The user switches a phone stand on with a push button in its front wall; a switch on a board inside does the work. Distances run outward from the free end of the switch's stem.

- Stem: 3.5 mm across, 0.25 mm travel, with its own return spring.
- Wall: inner face at 2.2, flat for about 9.3 mm across the button's middle; beyond that it curves inward, to about 2.06 at 5.3 mm from the middle; outer face at about 5.1.
- Hole in the wall: 8.5 mm at the inside, opening slightly outward.
- The wall lifts off for service, and the button must come away with it and not fall out forward.
- At rest it must not press the stem, over the tolerances of board and wall.
- A thumb may push with 20 N.
- Required: 100,000 a year.

It must not fall out forward, so it goes in from inside and a flange 10.6 mm across stops it, overlapping the hole by 1 mm all round. The body is 8.2 mm across, which leaves it free in the hole, and its face stands about 0.5 mm out of the wall for the thumb to find.

A middle post reaches to 0.35 mm from the stem. That play absorbs the tolerances, and with the switch's 0.25 mm the button moves 0.6 mm in all. To keep it, the flange's front face lies 3.56 mm behind the button's face (`BUTTON_T`), at 2.04, just clear of the curved wall's 2.06. At 2.14 it would clear only the wall's flat middle: its sides would foul the curve by 0.08 mm and push the button in, which would leave only 0.27 mm of play. The post is 2.5 mm across at its tip, so 20 N gives 4 MPa.

A ring-shaped groove between post and skirt keeps the ABS walls thin. The post is still 2.7 mm across at its root, behind a face 1.8 mm thick, and can leave a faint sink in the middle of the face, so the mould gets a fine texture there to hide it. The part is moulded with the parting on the flange's face and the gate on its rim, out of sight.

The model, in CadQuery:

```python
"""Button. Drawn from its face, with z outward. Its flange keeps it in the shell, so that the two lift off together."""

import cadquery as cq

BOARD_T = 1.2
BOARD_Y = 3
SWITCH_L = 18
BUTTON_D = 8.2
BUTTON_T = 3.56  # from the face to the flange, which clears the wall's curved sides
BUTTON_Y = 27.8
BUTTON_FLANGE = 10.6
BUTTON_PLAY = 0.35

back, rim = BOARD_Y + BOARD_T + SWITCH_L + BUTTON_PLAY - BUTTON_Y, BUTTON_FLANGE / 2
button = (
    cq.Workplane("XZ")
    .polyline([
        (0, 0), (BUTTON_D / 2 - 0.55, 0), (BUTTON_D / 2 - 0.05, -0.5), (BUTTON_D / 2, -BUTTON_T),
        (rim, -BUTTON_T), (rim, -BUTTON_T - 0.9), (rim - 1.4, back),
        (2.65, back), (2.55, -1.8), (1.35, -1.8), (1.25, back), (0, back),
    ])
    .close()
    .revolve(360, (0, 0, 0), (0, 1, 0))
)

result = button
```
